The front half of a low warehouse vehicle needs a wall between floor plate and plastic cover, 300 times a year. From the vehicle's centre and the floor: the plate's top is at 27, its outline 1,172 x 832 with 166 mm corners, and M5 threads lie at x -150 and -390, y ±400, and at x -570, y ±165. The cover measures 1,174 x 834 inside, ends at 160 and has its deck's underside at 170, but along the flanks, from about x -173 rearwards, it steps up to 237; its M4 screws enter the flanks at x -133, height 166, and the deck at x -570, y ±215. A wheel arch of 130 mm radius stands round the axle at height 92.5, and each corner shows a button recess, 58 high and centred at 127, and a 127 x 20 lens at 65. It must bear knocks from carts and hands pressing the buttons.

The wall has to bear knocks, carry the corner recesses and give the thin cover something firm to screw to. I cut it from 2 mm DC01 by laser, with all windows in the flat, then roll the two 166 mm corners and powder-coat it. The blank is about 1.64 m long at its upper edge.

The wall runs from 31 to 164, so it overlaps the cover's lower edge by 4 mm and closes the seam. Feet 26 wide turn inwards onto the floor plate, in separate lengths along the straight runs, because a flange can't follow a rolled corner. Six M5 screws hold them.

The cover's screws sit higher than the wall, so it grows four tabs: two upright ones on the flanks, up to 174, and two that fold in under the deck. Their 6 mm holes take M4 rivet nuts. The arch is cut out with 1 mm to spare.

The model, in CadQuery:

```python
"""Front skirt."""

import cadquery as cq

SIDES = (-1, 1)
CLEAR = {3: 3.4, 4: 4.5, 5: 5.5, 6: 6.6, 8: 9.0, 10: 11.0}
RIVET_HOLE = 6
SHEET = 2
BEND_R = 2
LENGTH, WIDTH, CORNER = 1180, 840, 170
FLOOR_Z, BASE_T = 21, 6
BASE_Z = FLOOR_Z + BASE_T
DECK_Z = 173
COVER_SCREW_Z, FRONT_SCREW_X = 166, -133
DECK_SCREW = (-570, 215)
SKIRT_IN = 4
SKIRT_X, SKIRT_Y, SKIRT_R = LENGTH / 2 - SKIRT_IN, WIDTH / 2 - SKIRT_IN, CORNER - SKIRT_IN
CORNER_X, CORNER_Y = LENGTH / 2 - CORNER, WIDTH / 2 - CORNER
SKIRT_Z, SKIRT_TOP, SKIRT_LOW = BASE_Z + BEND_R + SHEET, 174, 164
FLANGE, SIDE_FLANGE, END_FLANGE, DECK_TAB = 26, (128, 414), (90, 244), 40
DECK_TAB_Z = DECK_Z - SKIRT_IN + 0.2
FLANGE_SCREWS = [(150, SKIRT_Y - 16), (390, SKIRT_Y - 16), (SKIRT_X - 16, 165)]
POCKET_Z = 127
POCKET_H = 58
POCKET_ARC = 58
LENS_Z = 65
LENS_H = 20
LENS_ARC = 46
ARCH_OUT = 130
FRONT_GAP = 1
WHEEL_D = 185
AXLE_Z = WHEEL_D / 2


def folded(plane, corner, flange, leg, width):
    """A bent sheet, from the outer corner of its section and the signed lengths of its two legs."""
    x, y = corner
    u = 1 if flange > 0 else -1
    v = 1 if leg > 0 else -1
    bend = BEND_R + SHEET
    return (
        cq.Workplane(plane)
        .moveTo(x + flange, y)
        .lineTo(x + u * bend, y)
        .tangentArcPoint((x, y + v * bend), relative=False)
        .lineTo(x, y + leg)
        .lineTo(x + u * SHEET, y + leg)
        .lineTo(x + u * SHEET, y + v * bend)
        .tangentArcPoint((x + u * bend, y + v * SHEET), relative=False)
        .lineTo(x + flange, y + v * SHEET)
        .close()
        .extrude(width / 2, both=True)
    )


def front_half(inset):
    """The front half of the skirt's outline as a block, so far inside its outer face."""
    x, y = SKIRT_X - inset, SKIRT_Y - inset
    return (
        cq.Workplane("XY", origin=(-x / 2, 0, SKIRT_Z))
        .rect(x, 2 * y)
        .extrude(SKIRT_LOW - SKIRT_Z)
        .edges("|Z and <X")
        .fillet(SKIRT_R - inset)
    )


def corner_window(z, high, arc, side):
    return (
        cq.Workplane("XZ")
        .center(SKIRT_R, z)
        .rect(10, high)
        .revolve(arc, (-SKIRT_R, 0, 0), (-SKIRT_R, 1, 0))
        .rotate((0, 0, 0), (0, 0, 1), side * 135 - arc / 2)
        .translate((-CORNER_X, side * CORNER_Y, 0))
    )


skirt = front_half(0).cut(front_half(SHEET))

foot_leg = SKIRT_Z + 1 - BASE_Z
for s in SIDES:
    side_plane = cq.Plane(origin=(-sum(SIDE_FLANGE) / 2, 0, 0), xDir=(0, s, 0), normal=(s, 0, 0))
    end_plane = cq.Plane(origin=(0, s * sum(END_FLANGE) / 2, 0), xDir=(-1, 0, 0), normal=(0, 1, 0))
    deck_plane = cq.Plane(origin=(0, s * DECK_SCREW[1], 0), xDir=(1, 0, 0), normal=(0, -1, 0))
    screw_tab = cq.Workplane(
        "XY", origin=(FRONT_SCREW_X + 10, s * (SKIRT_Y - SHEET / 2), SKIRT_LOW)
    ).box(60, SHEET, SKIRT_TOP - SKIRT_LOW, centered=(True, True, False))
    skirt = (
        skirt
        .union(folded(side_plane, (SKIRT_Y, BASE_Z), -FLANGE, foot_leg, SIDE_FLANGE[1] - SIDE_FLANGE[0]))
        .union(folded(end_plane, (SKIRT_X, BASE_Z), -FLANGE, foot_leg, END_FLANGE[1] - END_FLANGE[0]))
        .union(screw_tab)
        .union(folded(deck_plane, (-SKIRT_X, DECK_TAB_Z), FLANGE, SKIRT_LOW - 1 - DECK_TAB_Z, DECK_TAB))
    )

arch = cq.Workplane("XZ").center(0, AXLE_Z).circle(ARCH_OUT + FRONT_GAP).extrude(WIDTH / 2, both=True)
skirt = skirt.cut(arch)

for s in SIDES:
    skirt = skirt.cut(corner_window(POCKET_Z, POCKET_H, POCKET_ARC, s))
    skirt = skirt.cut(corner_window(LENS_Z, LENS_H, LENS_ARC, s))

skirt_screws = (
    cq.Workplane("XY", origin=(0, 0, BASE_Z))
    .pushPoints([(-x, s * y) for x, y in FLANGE_SCREWS for s in SIDES])
    .circle(CLEAR[5] / 2)
    .extrude(2 * SHEET)
)
flank_screws = (
    cq.Workplane("XZ")
    .center(FRONT_SCREW_X, COVER_SCREW_Z)
    .circle(RIVET_HOLE / 2)
    .extrude(WIDTH / 2, both=True)
)
deck_screws = (
    cq.Workplane("XY", origin=(0, 0, DECK_TAB_Z))
    .pushPoints([(DECK_SCREW[0], s * DECK_SCREW[1]) for s in SIDES])
    .circle(RIVET_HOLE / 2)
    .extrude(-2 * SHEET)
)

result = skirt.cut(skirt_screws).cut(flank_screws).cut(deck_screws)
```
